This piece ties the right rear corner of a robot's plastic roof to an upright metal plate inside it. The datum is the centre of an M4 thread in the plate's rear face.

- The roof's inner face lies about 19 mm behind the plate at the thread. It is curved, and leans about 12° from upright and 11° across; its surface is supplied as a file.
- The roof is 3 mm ABS and has a 9.5 mm hole in line with the thread. The screw is driven through that hole from outside, and its head must not stand out.
- The joint to the roof must leave no mark outside.
- It takes 100 N in any direction when somebody leans on the roof.
- Outdoors, 0 to 40 °C.
- 100 a year.

One end is flat, and the other must match a curved surface that slopes two ways. Printed PA12 gives that face directly, with no tool, and 100 pieces a year suit it.

The block is 18 × 24 mm and fills the gap between plate and roof, less 0.08 mm for adhesive. Bonding leaves the outside clean. About 365 mm² of bond remains round the screw's hole, so 100 N pulls on it with 0.27 MPa.

A 4.5 mm hole takes the M4 screw. Its head sits on a shoulder 14 mm from the plate, in an 8.6 mm bore, which puts it inside the roof's skin. The screw therefore squeezes solid nylon against the plate and never pulls on the ABS sheet.

The model, in CadQuery:

```python
"""Deck block right; the deck is the roof. Drawn where it stands in the robot: x to its right, y forward, z up, with the centre of the plate's thread at (215, -104, 423)."""

import math
import cadquery as cq

CLEAR = {4: 4.5}  # clearance holes
wall = 3
deck_r, deck_mid, deck_side = 2800, 160, [(260, 340), (225, 560)]
deck_rear = [(167, 330), (138, 465)]  # under its brow the deck runs on as a recessed wall
brow_reach, brow_z = 156, 491
brow_r, brow_droop = 1050, 40  # the brow sweeps forward and down to the corners
deck_corner_r = 16
deck_screw = (215, 423)
ear_seat = 14
bond = 0.08
ear_y = -104


def inset_line(profile, inset):
    """A line of the skin's profile, moved square to itself into the deck."""
    (u0, v0), (u1, v1) = profile
    shift = inset * math.hypot(u1 - u0, v1 - v0) / (v1 - v0)
    return [(u0 - shift, v0), (u1 - shift, v1)]


def deck_flank(inset):
    """All that lies behind the flank: its profile swept about a far upright axis."""
    low, high = inset_line(deck_side, inset)
    axis_x = deck_side[0][0] - deck_r
    return (
        cq.Workplane("XZ", origin=(0, deck_mid, 0))
        .polyline([low, high, (-70, high[1]), (-70, low[1])])
        .close()
        .revolve(360, (axis_x, 0), (axis_x, 1))
    )


def deck_back(inset):
    """All that lies ahead of the recessed wall below the brow."""
    low, high = inset_line(deck_rear, inset)
    c, s = math.cos(math.radians(brow_droop)), math.sin(math.radians(brow_droop))
    axis_y, axis_z = -brow_reach + brow_r * c, brow_z - brow_r * s
    return (
        cq.Workplane("YZ")
        .polyline([(-low[0], low[1]), (-high[0], high[1]), (20, high[1]), (20, low[1])])
        .close()
        .revolve(360, (axis_y, axis_z), (axis_y + s, axis_z + c))
    )


def deck_corner(inset):
    """The deck's rear right corner around the block, flank and wall rounded into each other."""
    return (
        cq.Workplane("XY", origin=(190, -150, 385))
        .box(70, 70, 57, centered=False)
        .intersect(deck_flank(inset))
        .intersect(deck_back(inset))
        .edges(cq.selectors.NearestToPointSelector((235, -125, 414)))
        .fillet(deck_corner_r - inset)
    )


def tail_block(x, z, y, skin, half, seat=5):
    """Bonded behind a skin; its screw bears on a seat this far from the sheet at y."""
    screw = cq.Workplane("XZ", origin=(x, y, z)).circle(CLEAR[4] / 2).extrude(60)
    head = cq.Workplane("XZ", origin=(x, y - seat, z)).circle(8.6 / 2).extrude(60)
    return (
        cq.Workplane("XZ", origin=(x, y, z))
        .rect(2 * half, 24)
        .extrude(60)
        .edges("|Y")
        .fillet(3)
        .intersect(skin)
        .cut(screw)
        .cut(head)
    )


result = tail_block(*deck_screw, ear_y, deck_corner(wall + bond), 9, ear_seat)
```
